- Carries the swivel bearings of a caster under a robot cart; 1200 a year.
- Datum: the underside of the mounting plate, heights upward.
- Mounting plate: 15 mm thick, with a 75 mm hole and four 11 mm holes at ±26 by ±45 mm. Screws come from above.
- Two 32006 taper roller bearings, cups 55 × 13 mm, their backs facing each other at heights 12 and 38.
- Below the lower bearing, a 55 × 7 mm shaft seal.
- A 60 mm washer turns with the kingpin at height 55. An 88 mm disc turns with it at height −20.
- Load: 5 kN upward, acting 60 mm beside the swivel axis.
- Wet floors and dirt from below.

The wheel's offset makes a moment of 5 kN × 60 mm = 300 N m. With the bearings' middles 43 mm apart, each cup presses on its seat with 7 kN. A steel ring takes that easily, and every working surface is round, so the housing is turned from S355 and zinc-plated.

A 128 mm flange, 14 mm thick, bears up against the mounting plate. The wheel load presses on that face; the screws hold the flange flat against it under the moment. The flange has four M10 threads, 1.4 diameters deep, so no nuts are needed beside the turning disc, which stays 6 mm away.

The 74 mm body centres in the plate's hole and leaves 9.5 mm of wall round the cups. Inside, a land 26 mm long and 6 mm smaller than the seats gives both cups a shoulder. The lower seat runs on to take the seal. The top ends 0.5 mm under the washer, which roofs the upper bearing against dirt.

CAD program (build123d, mm):

```python
"""Swivel housing, with z as the height above the floor; the underside of the mounting plate lies at CASTER_SEAT."""

from build123d import *

RING_GRIP = 0.03
CASTER_SEAT = 170
CASTER_BOLTS = [(x, y) for x in (-26, 26) for y in (-45, 45)]
SWIVEL_D = 74
SWIVEL_FLANGE = 128
SWIVEL_LOW = 156
SWIVEL_HIGH = 224.5
SWIVEL_BEARING, SWIVEL_CUPS = (30, 55, 17, 13), (182, 208)  # 32006: bore, outside, width, cup; where the cups' backs lie


def turned(profile, lead_in=0.6):
    """The half section of a turned piece from its (diameter, z) corners, with a lead-in at each square outside corner."""
    corners = [Vector(d / 2, z) for d, z in profile]
    sense = sum(a.cross(b).Z for a, b in zip(corners, corners[1:] + corners[:1]))
    points = []
    for k, here in enumerate(corners):
        before, after = here - corners[k - 1], corners[(k + 1) % len(corners)] - here
        outside = before.cross(after).Z * sense > 0 and abs(before.normalized().dot(after.normalized())) < 0.2
        if lead_in and here.X and outside and min(before.length, after.length) > 2.2 * lead_in:
            points += [here - before.normalized() * lead_in, here + after.normalized() * lead_in]
        else:
            points.append(here)
    with BuildSketch(Plane.XZ, mode=Mode.PRIVATE) as section:
        Polygon(*(points if sense > 0 else points[::-1]), align=None)
    return section.sketch


seat, (low, high) = SWIVEL_BEARING[1] - RING_GRIP, SWIVEL_CUPS
with BuildPart() as housing:
    revolve(turned([(seat, SWIVEL_LOW), (SWIVEL_FLANGE, SWIVEL_LOW), (SWIVEL_FLANGE, CASTER_SEAT), (SWIVEL_D, CASTER_SEAT), (SWIVEL_D, SWIVEL_HIGH),
                    (seat, SWIVEL_HIGH), (seat, high), (seat - 6, high), (seat - 6, low), (seat, low)]), Axis.Z)
    with Locations(*[(x, y, CASTER_SEAT) for x, y in CASTER_BOLTS]):
        Hole(10 / 2, CASTER_SEAT - SWIVEL_LOW)  # M10

result = housing.part
```
